Behind the control deck of a pallet robot, an opening in the mast lets a hand reach the moving lift chains. It has to be closed, yet the person at the controls must still see the carriage through it.

Heights are from the floor, widths from the robot's centre line:
- The opening runs from 1289 to 1492 high, between two steel faces that lie in one plane.
- Uprights stand at ±262 on both sides.
- The steel faces offer M5 threads at ±150, at heights 1268 and 1508.
- A rail on the same plane ends at 1250.
- Above the rail, moving parts pass as near as 9 mm behind the plane: the lift chains.
- It stops a reaching hand; nobody leans on it.
- Indoors, 200 a year.

Seeing the carriage calls for a clear sheet. I choose polycarbonate over acrylic because it doesn't splinter if something knocks it or a screw is overtightened. The outline and holes are routed from flat 3 mm sheet, which needs no tool of its own.

The pane is 512 wide, 6 mm clear of each upright. It runs from 1252 to 1524, just above the rail's end, and laps the steel by 37 mm below and 32 mm above. With low button heads it takes under 6 of the 9 mm in front of the moving parts, and the sheet itself stays 6 mm clear of the chains.

The four holes are 6.6 mm for M5 screws. Between screws 300 mm apart, the plastic grows about 0.8 mm over 40 °C, and the play takes that up. The corners are rounded to 8 mm. A sheet this thin flexes under a firm push, which can bring it against the chains, so it guards against reaching only.

CAD program (FreeCAD, mm):

```python
"""Mast guard."""

import FreeCAD as App
import Part
from FreeCAD import Vector

SIDES = (1, -1)
CLEAR = {3: 3.4, 4: 4.5, 5: 5.5, 6: 6.6, 8: 9, 10: 11, 12: 13}  # clearance holes
DECK_SCREW_Z = 1268
DECK_SCREW_X = 150
GUARD_X, GUARD_T, GUARD_TOP_SCREW = 256, 3, 1508


def holes(d, *points):
    """Cutters through the pane at (x, z) points."""
    return [Part.makeCylinder(d / 2, GUARD_T + 2, Vector(x, -1, z), Vector(0, 1, 0)) for x, z in points]


pane = Part.makeBox(
    2 * GUARD_X,
    GUARD_T,
    GUARD_TOP_SCREW - DECK_SCREW_Z + 32,
    Vector(-GUARD_X, 0, DECK_SCREW_Z - 16),
)
corners = [e for e in pane.Edges if abs(e.BoundBox.YLength - GUARD_T) < 0.01]
pane = pane.makeFillet(8, corners)
pane = pane.cut(holes(CLEAR[6], *[(s * DECK_SCREW_X, z) for s in SIDES for z in (DECK_SCREW_Z, GUARD_TOP_SCREW)]))

result = pane
Part.show(result)
```
